Over each of the robot's two floor sills runs a thinner rail that carries the pipe cradle and, on one side, the foot of an elevator strut. The front end of that rail needs holding up. Two pieces a year, one a side.

Take y from the robot's middle and z from the floor. The sill is a 50 mm high box tube, z = 35 to 85. The upper rail is a 25 mm square tube, z = 118 to 143, beginning at y = -322. Their outer faces are flush, and both have 2 mm walls. The sill has 5.2 mm holes at z = 47.5 and 72.5, at y = -312.5 and -287.5. The rail has them at z = 130.5, at the same two y. When the robot brakes with its lift raised, the strut pushes or pulls this end by up to 350 N vertically.

The two tubes are flush on the outside, so a flat plate across both is enough. It bridges the 33 mm gap without a post or a weld.

I laser-cut it from 3 mm 6061. The plate is 47 mm wide, and 36.6 mm of that is left beside the two upper holes, so 350 N over 36.6 x 3 mm is about 3 MPa. The size comes from the holes, not from strength.

Two 5 mm blind rivets go into each tube, and each takes about 175 N. In the rail they sit side by side at z = 130.5. In the sill I place them diagonally, one low at y = -312.5 and one high at y = -287.5. That spreads them in height as well as length, so they resist the plate's turning better.

The outline runs from z = 37 to the rail's top at 143, and from the rail's end at y = -322 to -275. The corners are rounded, since hands reach in here.

CAD program (OpenSCAD, mm):

```openscad
// Post gusset, drawn flat: x here is the brief's y, y here is its height z above the floor, and the thickness runs along z.

$fn = 96;

NARROW = 25;
WIDE = 50;
HOLE_PITCH = 12.5;
TUBE_HOLE = 5.2;
GUSSET = 3;
RAIL_Z = 35;
RAIL_TOP = RAIL_Z + WIDE;
CROSS_TOP = 143;
CROSS_START = -322;
GUSSET_END = -275;
POST_ROWS = [-312.5, -287.5];
SILL_LEVELS = [RAIL_Z + HOLE_PITCH, RAIL_TOP - HOLE_PITCH];
CROSS_LEVEL = CROSS_TOP - NARROW / 2;
POST_RIVETS = [
    [POST_ROWS[0], SILL_LEVELS[0]],
    [POST_ROWS[1], SILL_LEVELS[1]],
    for (y = POST_ROWS) [y, CROSS_LEVEL]
];
CORNER = 4;
TOP_CORNER = 8;

eps = 0.01;

// A rounded plate through corner circles (x, y, radius).
module outline(corners) {
    hull()
        for (c = corners)
            translate([c[0], c[1]])
                circle(r = c[2]);
}

module holes(points, diameter) {
    for (p = points)
        translate([p[0], p[1], -eps])
            cylinder(d = diameter, h = GUSSET + 2 * eps);
}

module post_gusset() {
    difference() {
        linear_extrude(height = GUSSET)
            outline([
                [CROSS_START + CORNER, RAIL_Z + 2 + CORNER, CORNER],
                [GUSSET_END - CORNER, RAIL_Z + 2 + CORNER, CORNER],
                [GUSSET_END - CORNER, CROSS_TOP - CORNER, CORNER],
                [CROSS_START + TOP_CORNER, CROSS_TOP - TOP_CORNER, TOP_CORNER]
            ]);
        holes(POST_RIVETS, TUBE_HOLE);
    }
}

post_gusset();
```
